A sprung pawl turns a microtome's feed screw through this toothed wheel. One tooth must be 1/300 of a turn, which moves the specimen 0.5 µm.

The wheel sits on the screw's 10.04 mm seat and must turn with it. It has 3.1 mm of height there, between a fixed sleeve below and a 12 mm shoulder above. Directly underneath turns a smooth shroud disc of 40.6 mm radius. The pawl rides on both, and where the shroud is full it must hold the pawl clear of the teeth.

The pawl drives in one direction, anticlockwise from above, and clicks back over as many as 60 teeth at each stroke. The motor makes 40 strokes a minute. Turning the screw takes about 60 N·mm, an estimate still to be tested.

It works at -30 °C with little grease, and gets damp when the chamber thaws. We'll order 150 a year.

Three hundred teeth need all the diameter they can get. The tips are at 40 mm radius, 0.6 mm inside the shroud, so the shroud can lift the pawl off them. That spaces the teeth 2π x 40/300 = 0.84 mm apart.

They are saw teeth, 0.45 mm deep. The driving face is within about 5° of radial, and the back slopes gently so that the pawl can click over it.

The force is small, 60/40 = 1.5 N, but wear is not: 40 x 60 = 2,400 clicks a minute at the coarsest setting. I chose 420 stainless, hardened to 52 HRC, which also stands the damp. The blank is hardened first, and teeth and bore are then wire eroded in one setting. Hardening cannot distort them, and the teeth run true to the bore.

The wheel is 3.04 mm thick, to fit the 3.1 mm space. Its 10 mm bore is a press fit on the seat, so it needs no key.

The model, in CadQuery:

```python
"""Ratchet wheel."""

import math
import cadquery as cq


def sin(a):
    return math.sin(math.radians(a))


def cos(a):
    return math.cos(math.radians(a))


def polar(r, a):
    return r * cos(a), r * sin(a)


PLATE = 3.04
TEETH = 300
RATCHET_R = 40
TOOTH_DEEP = 0.45
RATCHET = [polar(r, 360 * (k + lead) / TEETH) for k in range(TEETH) for r, lead in ((RATCHET_R - TOOTH_DEEP, 0), (RATCHET_R, 0.05))]

result = (
    cq.Workplane("XY")
    .polyline(RATCHET)
    .close()
    .circle(5)
    .extrude(PLATE)
)
```
